A polished aluminium cradle on our sculpture rocks by 36°. The artist wants one plain peg standing out from its front face, as if something could be hung there. Nothing will be.

The face has an M6 threaded stud that stands out 12.5 mm, square to the face; that is the only fixing point and the datum. A thin rod rises in front of the cradle, so the peg may reach 100 mm from the face and be 20 mm thick at most. It should match the cradle's finish and must not work loose as the cradle rocks. One piece, indoors.

The peg carries only itself, so it can be a length of round bar with a thread in one end. I saw 12 mm 6061-T6 bar to 80 mm. That stays inside the 100 mm reach, weighs about 23 g and polishes like the cradle.

The M6 thread is 17 mm deep, more than the stud's 12.5 mm. The peg's end therefore meets the cradle's face before the stud bottoms, and the joint tightens on the ring of metal around the stud. With threadlocker the rocking won't loosen it. Around the thread 3 mm of wall remains. The far end is left plain.

The part in CadQuery (millimetres):

```python
"""Peg."""

import cadquery as cq

PITCH = {3: 0.5, 4: 0.7, 5: 0.8, 6: 1, 8: 1.25, 10: 1.5, 12: 1.75, 16: 2}
THREAD_DEPTH = {3: 8, 4: 11, 5: 14, 6: 17, 8: 22, 10: 25}
PEG_D = 12
PEG_L = 80

m = 6

# A blind thread ends in two pitches of core hole and the drill's point.
depth = THREAD_DEPTH[m]
run_on = 2 * PITCH[m]
core = m - PITCH[m]
tip = depth + run_on + 0.3 * core
rim = [
    (0, -1),
    (m / 2, -1),
    (m / 2, depth),
    (core / 2, depth),
    (core / 2, depth + run_on),
    (0, tip),
]
tapped = cq.Workplane("XZ").polyline(rim).close().revolve(360, (0, 0), (0, 1))

result = cq.Workplane("XY").circle(PEG_D / 2).extrude(PEG_L).cut(tapped)
```
